A desktop robot arm turns on a hollow spindle in two ball bearings, each 25 x 37 x 7 mm. Design what holds their outer rings on the base's deck.

Heights are from the deck's top face, on the turning axis:
- The deck has a 41 mm bore, 2 mm deep, with a step to 33 mm at its bottom. The lower bearing stands on that step.
- The upper bearing's top face is at 23.5. A loose spacer keeps the outer rings apart.
- Above it the spindle is 27 mm across, and its 40 mm flange begins at 25.5.
- The deck has four M3 threads on a 50 mm circle, at 0, 90, 180 and 270 degrees.
- From 21 upwards, turning screw heads sweep everything outside radius 22.

The arm tilts the spindle with 3.3 N m, and the bearings must be in line. Indoors, under a cover; 1,500 a year.

Over 18.5 mm between bearing centres, 3.3 N m puts 180 N on each bearing. That is a light load, so alignment decides the design. Both bearings share one 36.99 mm bore, turned in the same chucking as the spigot, in aluminium.

The spigot is 40.97 mm, a 0.03 mm clearance in the deck's bore, and centres the housing. It stops 0.2 mm above the deck's step, so it never bottoms before the flange does. A lip of 33 mm bore at the top keeps the stack of rings and spacer from leaving the housing, and clears the 27 mm spindle. It does not clamp them: step and lip are 25.5 mm apart, the stack's nominal height, and each bearing may be up to 0.12 mm narrower than its 7 mm. The press fit holds the rings, and step and lip limit any slip to about 0.24 mm.

The body is 41 mm outside, which leaves a 2 mm wall and stays inside the 22 mm radius. It ends at 25 mm, 0.5 mm under the spindle's flange. A 58 mm flange, 3 mm thick, takes the four M3 screws.

CAD program (CadQuery, mm):

```python
"""Bearing housing. Heights are from the floor under the robot; the deck's top face is at 66.5."""

import math
import cadquery as cq


def polar(r, angle, x=0.0, y=0.0):
    return x + r * math.cos(math.radians(angle)), y + r * math.sin(math.radians(angle))


LEAD = 0.3
JOURNAL = 0.01
PLAY = 0.2
CLEAR = {2: 2.4, 2.5: 2.9, 3: 3.4, 4: 4.5}
BEARINGS = {"6805": (25, 37, 7), "6800": (10, 19, 5), "6702": (15, 21, 4), "6701": (12, 18, 4), "688": (8, 16, 5), "685": (5, 11, 5), "MR105": (5, 10, 4), "MF85": (5, 8, 2.5)}
SEATS = {size: outside - JOURNAL for size, (_, outside, _) in BEARINGS.items()}  # N7
FOOT_TOP = 6.5
POST_H = 55
DECK_T = 5
DECK_LOW = FOOT_TOP + POST_H
DECK_TOP = DECK_LOW + DECK_T
LOW_BEARING = 64.5
HOUSING_SCREWS = [polar(25, a) for a in (0, 90, 180, 270)]
HOUSING_D, SPIGOT_PLAY, SPIGOT_END = 41, 0.03, LOW_BEARING + PLAY  # the housing holds both bearings in one bore, and its spigot centres it in the deck
SPIGOT_D = HOUSING_D - SPIGOT_PLAY
HOUSING_OUTSIDE = [(SPIGOT_D - 2 * LEAD, SPIGOT_END), (SPIGOT_D, SPIGOT_END + LEAD), (SPIGOT_D, DECK_TOP), (58, DECK_TOP), (58, DECK_TOP + 3), (HOUSING_D, DECK_TOP + 3), (HOUSING_D, 91), (HOUSING_D - 1, 91.5)]
HOUSING_INSIDE = [(38, SPIGOT_END), (SEATS["6805"], SPIGOT_END + 0.5), (SEATS["6805"], 90), (33, 90), (33, 91.5)]

result = (
    cq.Workplane("XZ")
    .polyline([(d / 2, z) for d, z in HOUSING_OUTSIDE + HOUSING_INSIDE[::-1]])
    .close()
    .revolve(360, (0, 0), (0, 1))
    .copyWorkplane(cq.Workplane("XY", origin=(0, 0, DECK_TOP + 3)))
    .pushPoints(HOUSING_SCREWS)
    .hole(CLEAR[3])
)
```
